Rented machines get their cables snagged. This bracket must take a 50 N downward tug on a strut's cable, so that nothing reaches the cores.

Take heights along the strut from its lower hinge. The bracket fixes to a flat at y = 12.5, with two M2 threads at x ±6.5, height 72.8. A ledge at height 66 runs out from the foot of that flat. The cable hangs at y = 34.3 and leaves downward. It ends in a ferrule with an 8 mm thread, 4 mm long, above a 10.5 mm flange. The flange must bear upward against a face at 79.5, and an 11 mm round nut, 2 mm high, holds it from above. The twelve cores, a bundle of 2.6 mm, already carry a board plug, and a cable must be changed without cutting that off. A cover leaves room out to y = 44 and x ±11 at the cable. 1,200 a year.

An angle of 2 mm stainless 304, laser-cut and bent once, with 2 mm inside radius. The upright leg is 19 mm wide and stands on the ledge, so the ledge takes the tug and the two screws only stop the bracket from tipping.

The weakest section runs through the screw holes: 50 N × 20.8 mm on 14.2 × 2² / 6 = 9.5 mm³ gives 110 MPa, about half of what this steel bears before it yields.

The arm narrows to a 13 mm round end with an 8.1 mm hole, which leaves about 2.5 mm beside the ferrule. A 3 mm slit opens the hole outward. The cores pass through it sideways, and the ferrule then goes up into the hole, so the board plug stays on. At 2 mm the arm also leaves 2 mm of the ferrule's thread for the nut.

The part in build123d (millimetres):

```python
"""Cable bracket."""

from build123d import *

CLEAR = {2: 2.4, 2.5: 2.9, 3: 3.4, 4: 4.5}
SHEET_T = 1
BEND_R = 1
FERRULE_D = 8
FERRULE_HOLE_D = FERRULE_D + 0.1
SLIT_W = 3  # lets the cores out sideways, so that a cable is changed with its board plug on
NECK_FLANGE_Z = 66
NECK_FLAT = 12.5
BRACKET_T, BRACKET_W, BRACKET_TONGUE, BRACKET_Z = 2, 19, 13, 79.5  # the ferrule hangs under its arm, so that the cores pass the slit
FLAT_HOLES = ((-6.5, 72.8), (6.5, 72.8))  # x and height of the two threads; a like pair at y = -12.5 holds a circuit board
CABLE_Y = 34.3
UP = (Align.CENTER, Align.CENTER, Align.MIN)


def shape(points, plane=Plane.XY):
    """A flat face with these corners."""
    area = sum(a[0] * b[1] - b[0] * a[1] for a, b in zip(points, points[1:] + points[:1]))
    with BuildSketch(plane) as sketch:
        Polygon(*(points if area > 0 else points[::-1]), align=None)
    return sketch.sketch


def facing(origin, out):
    return Location(Plane(origin, z_dir=out))


BOARD_TAPS, BRACKET_TAPS = ([((x, side * NECK_FLAT, z), (0, side, 0)) for x, z in FLAT_HOLES] for side in (-1, 1))
BRACKET_BEND = (NECK_FLAT + 2 * BRACKET_T, BRACKET_Z - BRACKET_T)  # the middle of the bend, y and z


def bracket_outline(root):
    """The arm, from this y outward."""
    with BuildSketch() as outline:
        add(shape([(side * w / 2, y) for side in (-1, 1) for w, y in ((BRACKET_W, root), (BRACKET_W, BRACKET_BEND[0] + BRACKET_T), (BRACKET_TONGUE, CABLE_Y))[::side]]))
        with Locations((0, CABLE_Y)):
            Circle(BRACKET_TONGUE / 2)
            Circle(FERRULE_HOLE_D / 2, mode=Mode.SUBTRACT)
            Rectangle(SLIT_W, BRACKET_TONGUE, align=(Align.CENTER, Align.MIN), mode=Mode.SUBTRACT)
    return outline.sketch


def quarter(plane, centre, start, radius=BEND_R, thickness=SHEET_T):
    """The section of a bend."""
    outer = radius + thickness
    with BuildSketch(plane) as bend:
        with Locations(centre):
            Circle(outer)
            Circle(radius, mode=Mode.SUBTRACT)
            Rectangle(outer, outer, rotation=start, align=(Align.MIN, Align.MIN), mode=Mode.INTERSECT)
    return bend.sketch


with BuildPart() as bracket:
    extrude(bracket_outline(BRACKET_BEND[0]).moved(Pos(0, 0, BRACKET_Z)), BRACKET_T)
    extrude(quarter(Plane.YZ, BRACKET_BEND, 90, BRACKET_T, BRACKET_T), BRACKET_W / 2, both=True)
    with Locations((0, NECK_FLAT + BRACKET_T / 2, NECK_FLANGE_Z)):
        Box(BRACKET_W, BRACKET_T, BRACKET_BEND[1] - NECK_FLANGE_Z, align=UP)
    with Locations(*[facing(*hole) for hole in BRACKET_TAPS]):
        Hole(CLEAR[2] / 2, BRACKET_T)

result = bracket.part
```
